Between a steel clamp screw and a live 690 V busbar, this part carries 300 N of thrust and turns with the screw as it is tightened. The screw ends in a knurled stub, 2.5 mm in diameter and 8 long with a 0.3 mm chamfer, below a 4.4 mm collar. The part must slide up into a bore that is 4.8 mm at its mouth and narrows by 0.5° a side over 11.3 mm, including the 0.8 mm collar. At least 8 mm of insulating surface has to separate bar and steel, the bar may reach 85 °C, the plastic must be V-0, and 100,000 are needed a year.

A cap pushed onto the stub could be lost in a switchboard, so the tip is moulded directly on the screw, which lies in the mould as an insert. The knurl holds it.

It covers the whole 8 mm stub and adds a solid 2.5 mm floor. That makes 10.5 mm of surface between bar and collar, over the 8 required. The outside is 4.5 mm at the bar and tapers by 0.5° a side like the bore, which leaves a wall of 0.9 to 1 mm round the stub.

With a 0.2 mm edge radius the end face is 4.1 mm across, so 300 N gives 300 / 13.2 = 23 MPa. Glass-filled PA6 V0 carries that when warm, though it will settle somewhat. The thrust enters through the stub's end and through the rim under the collar.

The model, in OpenSCAD:

```openscad
// Pressure tip. Insulates the clamp screw from the bar.

$fn = 96;

BORE_DRAFT = 0.5; // in the clamp guides and on their tips
TIP_D = 4.5;
TIP_R = 0.2;
TIP_L = 10.5; // its length is the creepage from bar to screw for 720 V
TIP_FLOOR = 2.5;
STUB_D = 2.5; // knurled; the tip is moulded on it
STUB_CHAMFER = 0.3;
STUB_L = TIP_L - TIP_FLOOR;
ARC_STEPS = 24;
eps = 0.01;

// The clamp screw's stub, whose end is at z = 0.
module stub() {
    rotate_extrude()
        polygon([
            [0, 0],
            [STUB_D / 2 - STUB_CHAMFER, 0],
            [STUB_D / 2, STUB_CHAMFER],
            [STUB_D / 2, STUB_L + eps],
            [0, STUB_L + eps]
        ]);
}

// Drafted body with a rounded lower edge.
module body() {
    arc_x = TIP_D / 2 - TIP_R * tan(BORE_DRAFT) - TIP_R / cos(BORE_DRAFT);
    rotate_extrude()
        polygon(concat(
            [[0, 0]],
            [for (i = [0 : ARC_STEPS])
                let (a = -90 + (90 + BORE_DRAFT) * i / ARC_STEPS)
                [arc_x + TIP_R * cos(a), TIP_R + TIP_R * sin(a)]],
            [[TIP_D / 2 - TIP_L * tan(BORE_DRAFT), TIP_L], [0, TIP_L]]
        ));
}

difference() {
    body();
    translate([0, 0, TIP_FLOOR]) stub();
}
```
